- Carries five swinging blades under a robotic mower at 2,300 rpm, either way; 0.5 N m peak.
- Datum: the underside of the motor hub's flange, 43 mm across, with a 16 mm spigot and three M4 threads on a 33 mm circle.
- Blades: pivots on a 92 mm radius, in a plane 17 mm below the datum. Each is 18 mm wide and reaches 27.7 mm past its pivot.
- A blade that hits a stone must be able to fold right in, and must stand at least 15 mm past the disc when it swings out.
- Blade screws: M4, 7 mm of thread, changed often. Each blade pulls outward with about 14 N.
- A bearing carrier that doesn't turn with the disc lies below the middle: 42 mm across, its top 13 mm below the datum.
- Stones, wet grass. 8,000 a year.

The carrier and the blades ask for different heights: the middle must stay high over the carrier, and the blades run 17 mm below the flange. So the disc is dished. Its centre, 4 mm thick, lies against the flange. A cone drops to a flat ring 3.5 mm thick, just above the blades.

The ring starts at 60.8 mm radius. A folded blade's tip comes in to about 63 mm, so it always has the flat above it. The outside is 101 mm in radius, and the blades stand 19 mm past it.

Glass-filled nylon is stiff and tough enough for stones, and moulding gives the dish, five ribs and an upturned rim in one shot. The ribs run from the centre to the blade bosses. Those take brass M4 inserts 8 mm long, because a thread in plastic would wear out with blade changes. Countersunk holes keep the three hub screws flush over the carrier.

The part in build123d (millimetres):

```python
"""Blade disc. z is the height above the lawn; the brief's datum, the underside of the hub's flange, lies at z = 88."""

import math
from build123d import *

CUT_Z = 71
BLADES = 5
BLADE_R = 92
CUT_R = 120
BLADE = (35, 18, 0.6)
BLADE_TIP = round(math.sqrt(CUT_R**2 - (BLADE[1] / 2) ** 2) - BLADE_R, 1)
DISC_R, DISC_RIM_Z, DISC_HUB_Z, DISC_PCD = 101, CUT_Z + 0.7, 84, 33


def slope(degrees):
    return math.tan(math.radians(degrees))


def polar(r, degrees, about=(0, 0)):
    return (about[0] + r * math.cos(math.radians(degrees)), about[1] + r * math.sin(math.radians(degrees)))


def rod(d, z0, z1, at=(0, 0), d1=None):
    """Round, d across at z0 and d1 at z1."""
    plane = Plane((at[0], at[1], z0), x_dir=(1, 0, 0), z_dir=(0, 0, z1 - z0))
    return Solid.make_cone(d / 2, d1 / 2, abs(z1 - z0), plane) if d1 else Solid.make_cylinder(d / 2, abs(z1 - z0), plane)


def boss(d, face, root, at=(0, 0), draft=0.7):
    """Round with draft: d across at its face, wider at its root."""
    return rod(d, face, root, at, d + 2 * slope(draft) * abs(root - face))


def turned(profile):
    return Solid.revolve(Face(Wire.make_polygon([(r, 0, z) for r, z in profile])), 360, Axis.Z)


def side_prism(profile, x0=-400, x1=400):
    return Solid.extrude(Face(Wire.make_polygon([(x0, y, z) for y, z in profile])), (x1 - x0, 0, 0))


def spun(shape, count, start=0):
    return [shape.rotate(Axis.Z, start + k * 360 / count) for k in range(count)]


BLADE_SPOTS = [polar(BLADE_R, 90 + 360 / BLADES * k) for k in range(BLADES)]
DISC_SCREWS = [polar(DISC_PCD / 2, 90 + 120 * k) for k in range(3)]
INSERT = (5.6, 8)  # the hole for a heat-set insert M4 that is 6.3 over its knurl, and its length

low, high, flat = DISC_RIM_Z, DISC_HUB_Z, BLADE_R - BLADE_TIP - 3.5
with BuildPart() as disc:
    add(turned([(8.1, high), (30, high), (flat, low), (DISC_R, low), (DISC_R - 0.2, low + 8), (DISC_R - 2.6, low + 8), (DISC_R - 2.9, low + 3.5), (flat + 0.8, low + 3.5), (30.8, high + 3.7), (28, high + 4), (8.1, high + 4)]))
    add([boss(13, low + INSERT[1] + 3, low + 1, p) for p in BLADE_SPOTS])
    add(spun(side_prism([(30, high + 3), (flat, low + 2), (BLADE_R - 4, low + 2), (BLADE_R - 4, low + 7), (flat, low + 7)], -1.2, 1.2), BLADES))
    add([rod(INSERT[0], low, low + INSERT[1] + 1, p) for p in BLADE_SPOTS], mode=Mode.SUBTRACT)
    add([hole for p in DISC_SCREWS for hole in (rod(4.4, high, high + 4, p), rod(9, high, high + 2.3, p, 4.4))], mode=Mode.SUBTRACT)

result = disc.part
```
